We need the floor of a control module's case, 1,000 a year. It lies flat on a chiller's panel and carries the circuit boards.

Datum: centre of the underside, x right, y far, mm.

- Panel: M4 screws come up from behind at (±30, ±75). Nothing may stand below the underside.
- Lower circuit board: held with M3 at ten places, its underside 8 above the datum. Places: x = −47.5 and 42.5 at y = ±82.5; (−27, 0), (−27, 58), (−20, −59.5), (22, −59.5), (8, 65), (0.5, −70.5).
- Cover: drops over the base; 114 x 191 inside, lower edge 1.2 above the datum.
- Cable plugs enter over the left edge, from 7.8 up.

Unplugging a connector pulls up to 100 N on the boards, at worst midway between the panel screws. The air is dry, 0 to 50 °C. There is no budget for a press tool.

A pull between the panel screws tries to lift the floor. As a beam over 150 mm, a flat 1 mm steel sheet would rise 3.7 mm under 100 N. Folding up four walls to 7 mm cuts that to about 0.2 mm, plus an estimated 0.7 mm of bending in the floor between them, still to be tested. The walls stay below the board and the side plugs.

Galvanised steel suits dry air without paint. It is cut by laser and folded on a brake, so no press tool is needed. Aluminium of the same thickness would bend about three times as far.

The outside is 112.5 x 189.5 mm, which leaves 0.75 mm to the cover all round. The inside bend radius is 1 mm. Square reliefs of 2.1 mm at the corners reach just past the bends, so the folds do not tear.

Fourteen 5.4 mm holes take clinched fasteners: ten standoffs for the board and four M4 nuts. They press in flush, so the underside stays flat.

The part in FreeCAD (millimetres):

```python
"""Base."""

import FreeCAD as App
import Part
from FreeCAD import Vector


def grid(at, pitch_x, pitch_y, count_x, count_y):
    """The places of a rectangular pattern about a centre."""
    return [(at[0] + (i - (count_x - 1) / 2) * pitch_x, at[1] + (j - (count_y - 1) / 2) * pitch_y)
            for j in range(count_y) for i in range(count_x)]


SHEET, BEND_R = 1.0, 1.0
RELIEF, CORNER_GAP = 0.1, 0.2  # square corner reliefs reach past the bends
COVER_W, COVER_L = 116, 193
BASE_W, BASE_L, BASE_H = COVER_W - 3.5, COVER_L - 3.5, 7  # 0.75 inside the cover all round
STANDOFF_D = 5.4
MOUNTS = grid((0, 0), 60, 150, 2, 2)  # screws through the chiller's panel go in here
MOUNT_D = 5.4
BOARD_X = -2.5
CORNERS = grid((BOARD_X, 0), 90, 165, 2, 2)
MIDDLES = [(-27, 0), (-27, 58),  # these carry the long header row and the cover's free edge
           (-20, -59.5), (22, -59.5)]  # these hold the board down when the near plug is pulled
POSTS = CORNERS + MIDDLES
ANCHOR = (8, 65)  # a spacer and a screw take the push and pull of the far plugs
PROP = (0.5, -70.5)  # a spacer whose top takes the push of the near plug
UPPER_STUDS = POSTS + [ANCHOR]
COLUMNS = UPPER_STUDS + [PROP]


def block(at, width, length, height, z=0):
    """A box centred about a place, standing on z."""
    return Part.makeBox(width, length, height, Vector(at[0] - width / 2, at[1] - length / 2, z))


def rounded_block(width, length, height, z, radius):
    """A centred box with its bottom edges rounded."""
    box = block((0, 0), width, length, height, z)
    return box.makeFillet(radius, [e for e in box.Edges if abs(e.CenterOfMass.z - z) < 1e-6])


def pan(width, length, height):
    """A sheet with four walls folded up, and relieved, open corners."""
    bend = BEND_R + SHEET
    outside = rounded_block(width, length, height, 0, bend)
    inside = rounded_block(width - 2 * SHEET, length - 2 * SHEET, height - SHEET, SHEET, BEND_R)
    part = outside.cut(inside)
    gap = 2 * (SHEET + CORNER_GAP)
    relief = 2 * (bend + RELIEF)
    for at in grid((0, 0), width, length, 2, 2):
        part = part.cut(block(at, gap, gap, height))
        part = part.cut(block(at, relief, relief, bend + RELIEF))
    return part


part = pan(BASE_W, BASE_L, BASE_H)
holes = [Part.makeCylinder(STANDOFF_D / 2, BASE_H, Vector(x, y, 0)) for x, y in COLUMNS]
holes += [Part.makeCylinder(MOUNT_D / 2, BASE_H, Vector(x, y, 0)) for x, y in MOUNTS]

result = part.cut(holes)
Part.show(result)
```
